The moving end of an energy chain has to be fixed to the back of a vertical ram. The ram is a 200 mm square tube with a 10 mm wall and 20 mm corner radii. The chain's centre line lies 55 mm to one side of the tube's middle.

The chain ends in a flat tongue, 60 mm long, 80 mm wide and 6 mm thick. It has two holes for M8 × 16 screws, 56 mm apart across the chain and midway along the tongue. The tongue must lie flat. The pull from chain and cables stays under 200 N. The ram moves at 0.3 m/s, indoors. The tube's inside can't be reached for nuts. Ten are wanted a year.

The tube can't take this tongue directly. Its flat back ends 80 mm from the middle, while the outer screw sits at 83 mm, already on the rounded corner. A welded pad gives the tongue a flat seat across that corner.

It is a piece of S235 flat bar, 60 × 80 × 12 mm, the same outline as the tongue, so the tongue is backed over its whole area. An M8 × 16 screw passes 6 mm of tongue and reaches 10 mm into the pad. At 12 mm thick the pad holds all of that thread, and the ram's wall needs no hole.

Strength hardly matters at 200 N. Sawing, two tapped holes and a weld are all the work there is.

CAD program (CadQuery, mm):

```python
"""Chain pad. z = 0 is the face welded to the ram, x runs down the ram, and y = 0 is the chain's centre line, 55 from the tube's middle."""

import cadquery as cq

RIB = 12

CHAIN_W = 80
TONGUE_L = 60

size = (TONGUE_L, CHAIN_W, RIB)
chain_holes = [(0, 12 - CHAIN_W / 2), (0, CHAIN_W / 2 - 12)]

result = (
    cq.Workplane("XY")
    .box(*size, centered=(True, True, False))
    .faces(">Z")
    .workplane(origin=(0, 0, 0))
    .pushPoints(chain_holes)
    .hole(8)
)
```
